Springs hold down the straps of a plastic tank, and each M8 strap bolt needs a solid stop so that it can be tightened fully without crushing its spring. Heights are from the deck's top. The strap's foot has a 16 mm hole and its upper face sits at 30 mm. On it stands a spring with a 16 mm bore, 64 mm long when free, at 53 N/mm, which should press with 700 to 800 N. A washer under the bolt's head closes the stack. The stop stands round a 10.5 mm hole in the deck and takes about 15 kN from the bolt. Foot and spring must slide on it as the tank creeps. Outdoors; 80 a year.

The spring force sets the length. Compressed by 14 mm to 50 mm, the spring gives 14 × 53 = 742 N. With the foot's face at 30 mm, the stop must be 80 mm long.

The diameter follows from what slides on it. At 15 mm outside, foot and spring have 0.5 mm all round; the 9 mm bore clears the M8 bolt.

The smallest bearing face is at the deck, round the 10.5 mm hole: about 90 mm², so 15 kN makes 166 MPa. Mild steel S235 carries that, while a plastic sleeve would creep and let the bolt go slack.

It is round tube, sawn square and zinc-plated. There are no steps or threads, so it needs no turning.

The model, in FreeCAD:

```python
"""Strap spacer. A strap's bolt is drawn down solid on it; foot and spring slide on it."""

import FreeCAD as App
import Part
from FreeCAD import Vector

STRAP_GAP = 30
STRAP_SPRING = 50
STRAP_SPACER_D = 15
CLEARANCE = {3: 3.4, 4: 4.5, 5: 5.5, 6: 6.6, 8: 9, 12: 13.5, 16: 17.5}
UP = Vector(0, 0, 1)


def rod(d, length, at=Vector(0, 0, 0), way=UP):
    return Part.makeCylinder(d / 2, length, at, way)


d = STRAP_SPACER_D
bore_d = CLEARANCE[8]
height = STRAP_GAP + STRAP_SPRING

ring = rod(d, height).cut(rod(bore_d, height))

result = ring
Part.show(result)
```
